We need one floor for the torso of a 200 g walking robot. Measure from its middle, and rearward from the front wall's outer face.

- Front wall: 1.6 mm thick, with a 5 mm tongue 6.6 right.
- Rear wall: 1.6 mm thick, outer face at 50.5, 3 mm tongues 14.3 either side.
- A 9 V block, up to 26.5 x 17.5, stands 1 mm before the rear wall, with a rubber band between them. Braces close both long edges beside it.
- A servo lies on the floor from 14.5 to 29. Its ears bear forward, at 17.45, on two posts 4 wide and 1.6 thick, centred 12.25 either side. Stall torque is 59 N mm.
- Controller screws, M2: 11.6 left and right at 27.0, and 11.6 left at 10.9. Their nuts are underneath.
- A sensor plug, 6.5 x 2.2, enters 6.7 left at floor level. Its flat lead must get past the servo.
- The thighs swing in to 14.8 from the middle.

Walls, posts and braces join on top and the controller's nuts sit underneath, so I use 1.6 mm FR4 with copper on both faces and solder everything. A single piece is drilled and routed.

The floor is 28.5 mm wide. That leaves about 0.5 mm to each thigh, and 1 mm each side of the largest battery for a thin solder bead. Its length is the 50.5 mm over the walls.

Open notches 1.6 mm deep take the wall tongues, with 0.15 mm of play beside them; the rear two are open at the corners too. The post slots run in from the edges and are 1.9 mm wide, so board of up to 1.76 mm still enters. The posts are held against the rear flank, which puts the servo's ears at 17.45 whatever the board's thickness.

Two 7 x 4.2 mm slots pass the sensor's plug down before the servo and up behind it. The plug must come up before the battery goes in: the slot is open for 2.6 mm behind the servo, but the largest battery leaves only 1.4 mm, enough for the lead alone. Two 1 mm holes near the front take a cord that ties the lead down.

CAD program (FreeCAD, mm):

```python
"""Torso floor."""

import math

import FreeCAD as App
import Part
from FreeCAD import Vector

BOARD = 1.6
HOLE = 2.1  # for the controller's M2 screws
WASHER_H = 0.3
PLAY = 0.05  # end play at each running face of the linkage before the servo
GAP = WASHER_H + PLAY
LAYER = BOARD + GAP
ROUTER_R = 0.5
MORTISE_T, MORTISE_END, DOG_BONE = 1.9, 0.15, 0.3  # DOG_BONE: the router's centre from both walls of a corner
TENON, WIDE_TENON = 3, 5
FRONT_Y, REAR_Y = -37, 13.5  # outer faces of the walls, from the robot's own origin; the floor itself is drawn from the front one
FLOOR_Z, FLOOR_W = -15.5, 28.5
DOOR_X = 6.7
DOOR_W = 7
FRONT_TENON_X, REAR_TENON_X = -6.6, 14.3  # middles of the walls' tongues; X runs to the left
POST_W = 4
WEAVE_X, WEAVE_YS, WEAVE_L = 5.1, (-25.1, -7.5), 4.2  # two slots, as wide as the sensor's opening in the front wall (DOOR_W), lead its ribbon under the floor and up again
FLOOR_TIE_Y, FLOOR_TIE_W, LACE_HOLE = -29.8, 3.2, 1
HIP_FRONT_Y = FRONT_Y + LAYER
LEAN_SERVO = dict(length=20, width=8.2, height=14.5, shaft=4.1, ears=27.6, holes=24.5, ear=1.2, sunk=3, boss_d=7.8, boss=2.5, seams=(4.8, 12.5))
HORN_LIFT = 0.2
HORN_H = 4.3
CRANK_Y = HIP_FRONT_Y + BOARD  # front face of the crank that the servo rocks by a link
LEAN_LINK_Y = CRANK_Y + LAYER  # front face
LEAN_SHAFT = Vector(LEAN_SERVO["shaft"] - LEAN_SERVO["length"] / 2, LEAN_LINK_Y + LAYER + HORN_H + HORN_LIFT + LEAN_SERVO["boss"], FLOOR_Z + LEAN_SERVO["width"] / 2)
PCB_Y = -16.6
PCB_HOLE_X, PCB_REAR_HOLE_Y, PCB_FRONT_HOLE_Y = 11.6, 6.6, -9.5  # from its middle
PCB_HOLES = [(PCB_HOLE_X, PCB_REAR_HOLE_Y), (-PCB_HOLE_X, PCB_REAR_HOLE_Y), (PCB_HOLE_X, PCB_FRONT_HOLE_Y)]
PCB_POSTS = [Vector(x, PCB_Y + y, FLOOR_Z) for x, y in PCB_HOLES]
UP = Vector(0, 0, BOARD)


def mortise(width, thickness=MORTISE_T):
    """Along Y from the flank against which the plate is held for soldering. Whatever the board's thickness, the play lies on the other side, under the bead."""
    length = width + 2 * MORTISE_END
    reach = DOG_BONE + math.sqrt(ROUTER_R**2 - DOG_BONE**2)  # from a corner to where the router leaves the wall
    bulge = ROUTER_R / math.sqrt(2) - DOG_BONE
    arcs = []
    for sx, sy in ((-1, -1), (1, -1), (1, 1), (-1, 1)):
        x, y = sx * length / 2, thickness / 2 + sy * thickness / 2
        ends = [Vector(x, y - sy * reach, 0), Vector(x - sx * reach, y, 0)]
        if sx != sy:
            ends.reverse()
        arcs.append((ends[0], Vector(x + sx * bulge, y + sy * bulge, 0), ends[1]))
    edges = []
    for i, arc in enumerate(arcs):
        edges.append(Part.Arc(*arc).toShape())
        edges.append(Part.LineSegment(arc[2], arcs[(i + 1) % 4][0]).toShape())
    return Part.Face(Part.Wire(edges)).extrude(UP)


def notch(width, depth=BOARD):
    """A mortise that is open to the edge on which it stands."""
    return mortise(width, 2 * depth).translated(Vector(0, -depth, 0))


length = REAR_Y - FRONT_Y
floor = Part.makeBox(FLOOR_W, length, BOARD, Vector(-FLOOR_W / 2, 0, 0))
cuts = [Part.makeCylinder(HOLE / 2, BOARD, Vector(post.x, post.y - FRONT_Y, 0)) for post in PCB_POSTS]
cuts.append(notch(WIDE_TENON).translated(Vector(FRONT_TENON_X, 0, 0)))
for side in (-1, 1):
    cuts.append(notch(TENON).translated(Vector(side * REAR_TENON_X, length, 0)))
    post_slot = mortise(2 * POST_W).rotated(Vector(0, 0, 0), Vector(0, 0, 1), 180)
    cuts.append(post_slot.translated(Vector(side * FLOOR_W / 2, LEAN_SHAFT.y + LEAN_SERVO["sunk"] - FRONT_Y, 0)))  # for the servo posts
for y in WEAVE_YS:
    slot = Part.makeBox(DOOR_W, WEAVE_L, BOARD, Vector(WEAVE_X - DOOR_W / 2, y - FRONT_Y - WEAVE_L / 2, 0))
    uprights = [e for e in slot.Edges if abs(e.tangentAt(e.FirstParameter).z) > 0.5]
    cuts.append(slot.makeFillet(ROUTER_R, uprights))
for side in (-1, 1):
    x = DOOR_X + side * (FLOOR_TIE_W + LACE_HOLE) / 2
    cuts.append(Part.makeCylinder(LACE_HOLE / 2, BOARD, Vector(x, FLOOR_TIE_Y - FRONT_Y, 0)))
for tool in cuts:
    floor = floor.cut(tool)

result = floor.removeSplitter()
Part.show(result)
```
